A sealed battery, 151 mm wide, 98 mm deep, 95 mm high and 3.6 kg, stands on the floor of a box that can turn to any attitude on a panel lifter. The box's front wall is 0.3 mm from the battery. This part must hold it down and against movement to both sides and to the rear. Two M4 nuts in the floor lie 91 mm to either side of the battery's middle. The live terminals stand on top, 62 mm to the right of the middle and 36 mm to front and rear, and must not be shorted. A 10 mm foam pad goes between this part and the battery. 200 are made each year.

The battery weighs 35 N, so thin sheet is strong enough and the shape does the work. A hat-shaped strap, 152 mm wide inside, passes over the battery and stops it sideways. From the middle of its top a tail runs to the rear and turns down 30 mm behind the battery. The front wall holds the remaining side.

Inside, the strap is 101.7 mm high, which squeezes the foam from 10 to 6.7 mm. That keeps the battery pressed down and takes up its height tolerance.

At 36 mm wide, the strap passes between the terminals with about 15 mm to each. Powder coating insulates it as well, in case a loose lead touches it. It is laser-cut from 1.5 mm DC01 and folded, with a 4.5 mm hole in each foot.

The part in build123d (millimetres):

```python
"""Battery strap. Holds the battery down and sideways; its tail holds it against the front wall."""

from build123d import *

SHEET = 1.5
SHEET_R = 1.5
BATTERY = (151, 98, 95)
FOAM_T = 10
STRAP_W, STRAP_FOOT, STRAP_SCREW_X, STRAP_TAB = 36, 24, 91, 30


def folded(path, t=SHEET, r=SHEET_R):
    """The section of a bent sheet: path runs along one face, the metal lies to its right, r is the inside radius."""
    near = [Vector(*p) for p in path]
    ways = [(b - a).normalized() for a, b in zip(near, near[1:])]
    rights = [Vector(w.Y, -w.X) for w in ways]
    far = [p + (m + n) * (t / (1 + m.dot(n))) for p, m, n in zip(near, rights[:1] + rights, rights + rights[-1:])]
    with BuildSketch() as section:
        Polygon(*far, *near[::-1], align=None)
        for k in range(1, len(near) - 1):
            inner, outer = (near[k], far[k]) if ways[k - 1].cross(ways[k]).Z > 0 else (far[k], near[k])
            fillet(section.vertices().sort_by_distance(outer)[0], r + t)
            fillet(section.vertices().sort_by_distance(inner)[0], r)
    return section.sketch


STRAP_H = BATTERY[2] + 0.67 * FOAM_T  # squeezes the foam by a third

leg, tail = BATTERY[0] / 2 + 0.5, BATTERY[1] / 2 + 0.5
with BuildPart() as strap:
    hat = folded([(leg + STRAP_FOOT, SHEET), (leg + SHEET, SHEET), (leg + SHEET, STRAP_H + SHEET), (-leg - SHEET, STRAP_H + SHEET), (-leg - SHEET, SHEET), (-leg - STRAP_FOOT, SHEET)][::-1])
    extrude(Plane.XZ * hat, STRAP_W / 2, both=True)
    extrude(Plane.YZ * folded([(0, STRAP_H + SHEET), (tail + SHEET, STRAP_H + SHEET), (tail + SHEET, STRAP_H - STRAP_TAB)]), STRAP_W / 2, both=True)
    with Locations((STRAP_SCREW_X, 0), (-STRAP_SCREW_X, 0)):
        Cylinder(4.5 / 2, 4 * SHEET, mode=Mode.SUBTRACT)

result = strap.part
```
